Job: turn the push of a set screw into a push along a sliding steel sleeve, and hold it there. Your part works in a 12 H7 bore in cast iron, at 45° to the sleeve. Datum is the point where the bore's axis meets the sleeve's outside in mid travel, counting outward. The bore breaks into the sleeve's tunnel at a slant, which leaves a thin lip, and runs out to 36. A 14 hole follows to 41, then an M16 thread to 64 for a set screw 16 long. The sleeve offers a hardened shoulder square to its own axis, 8.5 wide and 6.5 deep, in a notch 12 wide that goes right through its wall. Under the notch a worm turns, 10 below the sleeve's outside. The sleeve moves 2.5 each way and can push back with 5.8 kN. There is oil at the sleeve, and none may reach the screw. The part must come out again through the thread. Two to a sleeve, 320 a year.

A round pin with a 45° bevel lies flat on the shoulder, and pushes along the sleeve. I make it from 42CrMo4: turned, milled, nitrided, and ground to 11.97 for the bore.

At 51 long its outer end stands at 47 in mid travel, so the 16 mm screw is just inside its thread. A 2.5 shift of the sleeve moves the pin 3.5. When it is furthest back, it still reaches about 3.2 down the shoulder. That is some 25 mm², so 5.8 kN gives about 230 MPa, which nitrided steel bears. When it is furthest in, it reaches 9.1 below the sleeve's outside, and still clears the worm.

The first 17 are relieved to 11.6, so the side load falls on solid iron and not on the thin lip. An O-ring groove 26 from the tip stays inside the bore through the whole travel. An M4 thread in the outer end lets the fitter turn the bevel to its shoulder, and draw the pin out.

The part in FreeCAD (millimetres):

```python
"""Wedge pin. Its bevel lies flat on a shoulder of the sleeve, and its O-ring keeps the oil from the screw. A thread steers it in and draws it out. z counts outward from its tip, which in mid travel lies 4 inside the datum."""

import math
import FreeCAD as App
import Part
from FreeCAD import Vector

M4 = (4, 0.7)
TAP_RUN_OUT = 2.5  # pitches of core hole under a blind thread
SLIP = 0.03  # off a spigot's diameter
DRILL_ANGLE = 118
EDGE = 0.5
WEDGE_ORING = (9, 1.5)
GROOVES = {1: (0.8, 1.5), 1.5: (1.15, 2), 2: (1.6, 2.7), 2.5: (2, 3)}  # room for an O-ring in a bore, by its cord: depth and width
ADJUSTER_SPLAY = 45
WEDGE_D, WEDGE_L, WEDGE_TIP, WEDGE_GROOVE_AT, WEDGE_THREAD_DEPTH = 12, 51, 4, 26, 6  # the bevel begins so far beyond the pin's axis
WEDGE_NOSE_D, WEDGE_NOSE_L = 11.6, 17  # relieved, so that the pin bears on solid iron and not on the thin lip where its bore meets the tunnel
WEDGE_SLOPE = 1 / math.tan(math.radians(ADJUSTER_SPLAY))


def stepped(start, outside):
    """A turned piece that begins at start: each step is (diameter, where it ends)."""
    steps = []
    for d, end in outside:
        steps.append(Part.makeCylinder(d / 2, end - start, Vector(0, 0, start)))
        start = end
    return steps[0].multiFuse(steps[1:]).removeSplitter()


def ends(part):
    """The edges of both end faces."""
    return [e for e in part.Edges if min(abs(e.CenterOfMass.z), abs(e.CenterOfMass.z - WEDGE_L)) < 1e-4]


def drill(part, place, diameter, depth):
    return part.cut(Part.makeCylinder(diameter / 2, depth, place - Vector(0, 0, depth)))


def drill_pointed(part, place, diameter, depth):
    """A blind hole that ends in the drill's point."""
    point = diameter / 2 / math.tan(math.radians(DRILL_ANGLE / 2))
    part = drill(part, place, diameter, depth)
    return part.cut(Part.makeCone(0, diameter / 2, point, place - Vector(0, 0, depth + point)))


def core_hole(thread):
    """The nearest stock drill."""
    d = thread[0] - thread[1]
    return round(d, 1) if d < 13 else round(2 * d) / 2


def tap(part, place, thread, depth):
    """A thread, and its deeper core hole."""
    part = drill(part, place, thread[0], depth)
    return drill_pointed(part, place, core_hole(thread), depth + TAP_RUN_OUT * thread[1])


def o_ring_groove(bore, ring, start):
    """The groove of an O-ring that seals in a bore, as (diameter, start, end)."""
    depth, width = GROOVES[ring[1]]
    return bore - 2 * depth, start, start + width


def grooved(diameter, groove, end):
    """The steps of a diameter with a groove in it."""
    floor, start, stop = groove
    return [(diameter, start), (floor, stop), (diameter, end)]


WEDGE_GROOVE, WEDGE_THREAD = o_ring_groove(WEDGE_D, WEDGE_ORING, WEDGE_GROOVE_AT), (Vector(0, 0, WEDGE_L), M4, WEDGE_THREAD_DEPTH)

r = WEDGE_D / 2
pin = stepped(0, [(WEDGE_NOSE_D, WEDGE_NOSE_L), *grooved(WEDGE_D - SLIP, WEDGE_GROOVE, WEDGE_L)])
pin = pin.makeChamfer(EDGE, ends(pin))

corners = [Vector(-WEDGE_TIP, -r, 0), Vector(r, -r, 0), Vector(r, -r, (r + WEDGE_TIP) * WEDGE_SLOPE)]
bevel = Part.Face(Part.makePolygon(corners + corners[:1])).extrude(Vector(0, 2 * r, 0))
pin = pin.cut(bevel)

pin = tap(pin, *WEDGE_THREAD)

result = pin.removeSplitter()
Part.show(result)
```
